Design the beam that holds four twin wheels inside a rubber track on one side of a 200 kg mower.

- Lengthwise datum is the beam's middle, crosswise the frame's side plate, vertical the axle line.
- Axles at ±109 and ±328 mm, each held by an M12 bolt at both ends. The outer two shift 15 mm either way to tension the track.
- Wheels: two discs of 153 mm, 46 mm over both, centred 72 mm from the side plate. Their hub is 60 mm in diameter.
- The clamped axle stack is 104 mm long with its shim and starts 4 mm from the side plate.
- The track's inner face runs round the end wheels at 76 mm radius.
- The side plate's lower edge lies 18 mm above the axle line, which leaves the inner axle bolts free.
- Tensioners push the end axles outward. Their nuts bear on a 4 mm rib welded across the channel at each end of its web, and on a lug on the outer cheek, both 100 mm from the end axle's middle setting.
- Loads: 1,000 N on one twin, 1,125 N sideways.
- Mud and wet grass. 1,000 a year.

The axles need support at both ends, and the wheels must drop in from below. An inverted channel does both. It is laser cut and folded from 4 mm S355MC, 112 mm wide outside and 104 mm inside, then welded to the side plate and powder coated.

The web's underside lies 36 mm above the axles, 6 mm over the hubs. The wheels are taller than that, so the two middle twins stand up through 54 × 146 mm openings. These end 9 mm from the outer cheek's inside face, and a fold in 4 mm sheet with a 4 mm radius needs 12 mm. The cut-out pieces therefore stay in on tabs along that edge until the beam is folded, or the edge would pull out of shape. The tabs are then cut and ground flush. The web stops 228 mm from the middle, which leaves 8.5 mm to an end wheel at its innermost setting.

The cheeks run on past the web, 64 mm deep there, to carry the end axles. Their round ends reach 375 mm, 14 mm inside the track at its slackest. The middle axles get 13 mm holes and the end ones slots with 30 mm of travel. Of a 1,000 N wheel load the outer cheek takes about 650 N, only 14 MPa on the bolt's bearing area.

Sideways is the harder case. If one end twin at its outermost setting takes the whole 1,125 N, each cheek bends over the 115 mm from the web. The clamped axle keeps the two parallel, so each sees 563 × 115 / 2 = 32,300 N·mm, which puts 190 MPa on its 64 × 4 mm section. The load also acts on the ground, 100 mm below the axle, and tilts it. Pushing outward, it adds 1,125 × 100 / 104 = 1,080 N to the outer cheek's 650 N of wheel load. These 1,730 N bend the cheek upward over the same 115 mm and add 73 MPa, about 260 MPa in all. At the slot only 51 mm of the depth is left, and the sideways bending alone reaches about 240 MPa. S235 yields at 235 MPa, so the cheeks would stay bent. That is why the beam is of S355MC, which yields at 355 MPa and leaves about a third in hand. It still folds to the 4 mm radius and welds well. The model below shows the beam folded, with its openings cleared. The tensioners' ribs and lugs are pieces of their own, welded on after folding.

The model, in build123d:

```python
"""Track beam, of 4 mm S355MC. An inverted channel round the wheels.
The origin is on the axle line in the beam's middle, 56 mm out from the side plate; x points away from the plate, y lengthwise and z up."""

from build123d import *

CLEAR = {3: 3.4, 4: 4.5, 5: 5.5, 6: 6.6, 8: 9, 10: 11, 12: 13}  # clearance holes
TRACK_X = 385
WHEEL_R = 76
WHEEL_GAP = 30
WHEEL_T = 8
END_AXLE = 328
MID_AXLE = 109
SIDE_X, SIDE_T = 307, 6  # inner face of the side plates
SIDE_OUT = SIDE_X + SIDE_T
BEAM_T, BEAM_W, BEAM_FLANGE, TENSION = 4, 112, 64, 30
BEAM_TOP = BEAM_FLANGE / 2 + 2 * BEAM_T
BEAM_X = SIDE_OUT + BEAM_W / 2
AXLE_SHIFT = TRACK_X - BEAM_X
LUG_AT = 100
BEAM_WEB = END_AXLE - LUG_AT  # ends at the ribs, so the tensioners' nuts on them lie open from above


def folded(points, thick, radius, plane=Plane.YZ):
    """The section of a folded sheet: one face follows the points, and the metal lies to their left."""
    p = [Vector(*q) for q in points]
    ways = [(b - a).normalized() for a, b in zip(p, p[1:])]
    left = [Vector(-w.Y, w.X) for w in ways]
    other = [q + (a + b) * (thick / (1 + a.dot(b))) for q, a, b in zip(p, left[:1] + left, left + left[-1:])]
    with BuildSketch() as section:
        Polygon(*[(q.X, q.Y) for q in p + other[::-1]], align=None)
        for q, o, a, b in zip(p[1:], other[1:], ways, ways[1:]):
            outer, inner = (q, o) if a.cross(b).Z > 0 else (o, q)
            fillet(section.vertices().sort_by_distance(outer)[0], radius + thick)
            fillet(section.vertices().sort_by_distance(inner)[0], radius)
    return plane * section.sketch


half, top, ends = BEAM_W / 2, BEAM_TOP, END_AXLE + TENSION / 2
with BuildPart() as beam:
    extrude(folded([(half, 0), (half, top), (-half, top), (-half, 0)], BEAM_T, BEAM_T, Plane.XZ), amount=BEAM_WEB, both=True)
    with BuildSketch(Plane.YZ.offset(-half), Plane.YZ.offset(half - BEAM_T)):
        SlotCenterToCenter(2 * ends, BEAM_FLANGE)
    extrude(amount=BEAM_T)
    with BuildSketch(Plane.YZ):
        with Locations((-END_AXLE, 0), (END_AXLE, 0)):
            SlotCenterToCenter(TENSION, CLEAR[12])
        with Locations((-MID_AXLE, 0), (MID_AXLE, 0)):
            Circle(CLEAR[12] / 2)
    extrude(amount=half, both=True, mode=Mode.SUBTRACT)
    with BuildSketch(Plane.XY.offset(top)):
        with Locations((AXLE_SHIFT, -MID_AXLE), (AXLE_SHIFT, MID_AXLE)):
            RectangleRounded(WHEEL_GAP + 2 * WHEEL_T + 8, 2 * WHEEL_R - 6, 5)  # the cut-outs stay in on tabs until the beam is folded
    extrude(amount=-BEAM_T, mode=Mode.SUBTRACT)

result = beam.part
```
